Under the pyramid on top of a prosthetic knee sits a dome, on which the socket's receiver rests and tilts. Heights in mm from the platform it stands on.
- Platform: flat anodised aluminium, 57.6 across. The dome may be bolted up to 2.1 off its centre, at any angle, and must then neither turn nor slide.
- Receiver: rests on a sphere of radius 25.5, centred 12.4 below the platform.
- Pyramid: its round stem, 14.04 across, comes up through the dome to height 8; above that its collar is 17 across. The dome must keep it from turning.
- An M10 bolt pulls the pyramid down with about 9 kN.
- Load: 1,450 N with 75 N m of tipping, 3 million times.
- Wet and sweaty use. One per knee, 1,000 a year.

Friction alone between smooth faces is a poor guard against turning, so the dome stands on teeth. There are 72, on a ring from 21.5 to 22 mm radius, with tips 0.5 mm long and about 0.06 mm wide. Each gets 9,000 N / 72 = 125 N on 0.03 mm², over 4,000 MPa. A tip sinks into a flat face only at about three times yield, which for the platform's 503 MPa is some 1,500 MPa. On a ring out to 23 mm each tip would have some 0.15 mm² and get over 800 MPa, little more than half of that: the teeth wouldn't bite in, and the dome would be held by friction alone. The face is hollowed by 1 mm inside the ring and lifted 0.03 mm outside it, so the teeth land first.

Sinking 0.03 mm widens the tips to 0.12 mm, which takes 0.06 mm² × 1,500 MPa = 90 N each, so they bite in at any angle until the rim lands. The rim then keeps walking from driving them deeper and slackening the bolt. With a lift of 0.15 mm it couldn't: the bolt's 125 N sinks a tip only about 0.05 mm, and the rim would hang clear.

The ring also resists tipping: one side of it starts to lift at 9 kN × 21.75 mm / 2 = 98 N m, against 75.

To bite, the teeth must be much harder than the platform. I choose 420 stainless, turned, with the teeth milled, then hardened and ground. At 49 mm across, the dome stays on the platform when shifted. The 14 mm bore grips the stem by 0.04 mm, and a 17.1 mm counterbore clears the collar.

CAD program (build123d, mm):

```python
"""Dome."""

import math
from build123d import *

LEAD_IN = 0.3  # chamfer at bores and shaft ends
DOME_D, DOME_RIM, DOME_FOOT, DOME_SPHERE, DOME_H = 49, 4.3, (18, 5.7), 25.5, 11.2
DOME_CENTRE = DOME_FOOT[1] - math.sqrt(DOME_SPHERE**2 - DOME_FOOT[0] ** 2)
DOME_TOP_R = math.sqrt(DOME_SPHERE**2 - (DOME_H - DOME_CENTRE) ** 2)
DOME_BORE = 14
COLLAR_Z = 8
COLLAR_D = 17
COLLAR_PLAY = 0.1
TEETH, TEETH_IN, TEETH_OUT, TOOTH_DEPTH = 72, 21.5, 22, 0.92  # the dome stands on a narrow ring of hard teeth, which bite into the platform
DOME_HOLLOW, DOME_RIM_LIFT = 1, 0.03  # inside and outside the teeth: the rim lands once they have sunk in
RING_EDGE = 0.5
ON_FLOOR = (Align.CENTER, Align.CENTER, Align.MIN)


def round_stock(d, z0, z1, mode=Mode.ADD):
    with Locations((0, 0, z0)):
        Cylinder(d / 2, z1 - z0, align=ON_FLOOR, mode=mode)


def bore(d, z0, z1):
    round_stock(d, z0, z1, Mode.SUBTRACT)


def rims(part, *spots):
    """The circular edges about z at each (diameter, z)."""
    return [e for e in part.edges().filter_by(GeomType.CIRCLE) for d, z in spots if abs(e.radius - d / 2) < 1e-4 and (e.arc_center - Vector(0, 0, z)).length < 1e-4]


with BuildPart() as dome:
    with BuildSketch(Plane.XZ) as section:
        with BuildLine():
            Polyline((DOME_TOP_R, DOME_H), (0, DOME_H), (0, DOME_HOLLOW), (TEETH_IN, DOME_HOLLOW), (TEETH_IN, 0), (TEETH_OUT, 0), (TEETH_OUT, DOME_RIM_LIFT), (DOME_D / 2, DOME_RIM_LIFT),
                     (DOME_D / 2, DOME_RIM - RING_EDGE), (DOME_D / 2 - RING_EDGE, DOME_RIM), DOME_FOOT)
            RadiusArc(DOME_FOOT, (DOME_TOP_R, DOME_H), -DOME_SPHERE)
        make_face()
    revolve(axis=Axis.Z)
    bore(DOME_BORE, 0, COLLAR_Z)
    bore(COLLAR_D + COLLAR_PLAY, COLLAR_Z, DOME_H)
    chamfer(rims(dome, (DOME_BORE, COLLAR_Z)), LEAD_IN)
    with BuildSketch(mode=Mode.PRIVATE) as mouth:
        SlotCenterPoint((TEETH_IN - 1, 0), (TEETH_OUT, 0), 2 * TOOTH_DEPTH)  # its inner part lies in the hollow
    vee = extrude(mouth.sketch, amount=TOOTH_DEPTH - 0.02, taper=45, mode=Mode.PRIVATE)
    with PolarLocations(0, TEETH):
        add(vee, mode=Mode.SUBTRACT)

result = dome.part
```
